- End fitting of a 35 mm piston rod, through which a cylinder moves a grapple tine.
- Datum: the pin's axis and the rod's centre line, which meet at right angles.
- On the tine: a 35 mm pin between two sleeves whose faces are 32 mm either side of the rod's centre line; 1 mm of play per side.
- Bushes: two, pressed into 43 mm seats. Each is 25 mm long including its 2 mm flange, which is 56 mm across.
- The rod is joined for good and must sit centred and square.
- Needs an M10 x 1 grease nipple, on the side at right angles to both rod and pin.
- Swings 14° on the pin under 71.7 kN of push; pulls with 39 kN.
- Works in dust and rain.
- 1,200 a year.

The rod decides the outside diameter. Its end should stand in a full round seat, so that it centres itself and pushes on solid metal. On a 60 mm tube such a seat would leave less than 3 mm over the bush. With 70 mm outside, a flat seat 29 mm from the pin's axis is still more than 1 mm deep all round, and 7.5 mm of steel remains under it. The push goes through that face; the weld round the rod carries the 39 kN pull.

The length is 64 mm less play and flanges, so 58 mm. Two bushes fill 46 mm of it. The nipple's 10 mm hole fits into the 12 mm gap between them and greases both. Its recess is 18 mm across and 3 deep.

The piece is thick S355 tube, turned to length. The 43 mm bore is finished once the rod is welded on, because the heat distorts it.

CAD program (OpenSCAD, mm):

```openscad
/* Rod eye. */

$fn = 180;

EYE_BUSH = [43, 56, 2, 25];
NIPPLE_THREAD = [10, 1];
ROD_D = 35;
ROD_EYE_D = 70;
ROD_EYE_L = 58;
ROD_SEAT_R = 29;
EYE_RECESS = [18, 3];

eps = 0.01;

// The half section of a plain ring with chamfered corners.
module band(inner, outer, low, high, edge) {
    ri = inner / 2;
    ro = outer / 2;
    polygon([
        [ri, low + edge], [ri + edge, low],
        [ro - edge, low], [ro, low + edge],
        [ro, high - edge], [ro - edge, high],
        [ri + edge, high], [ri, high - edge]
    ]);
}

module eye(d, length) {
    recess = EYE_RECESS[0];
    sunk = EYE_RECESS[1];
    difference() {
        rotate_extrude()
            band(EYE_BUSH[0], d, -length / 2, length / 2, 1);
        rotate([0, 90, 0]) {
            cylinder(d = NIPPLE_THREAD[0], h = d / 2 + eps);
            translate([0, 0, d / 2 - sunk])
                cylinder(d = recess, h = sunk + eps);
        }
    }
}

difference() {
    eye(ROD_EYE_D, ROD_EYE_L);
    translate([0, -ROD_SEAT_R, 0])
        rotate([90, 0, 0])
            cylinder(d = ROD_D, h = ROD_EYE_D);
}
```
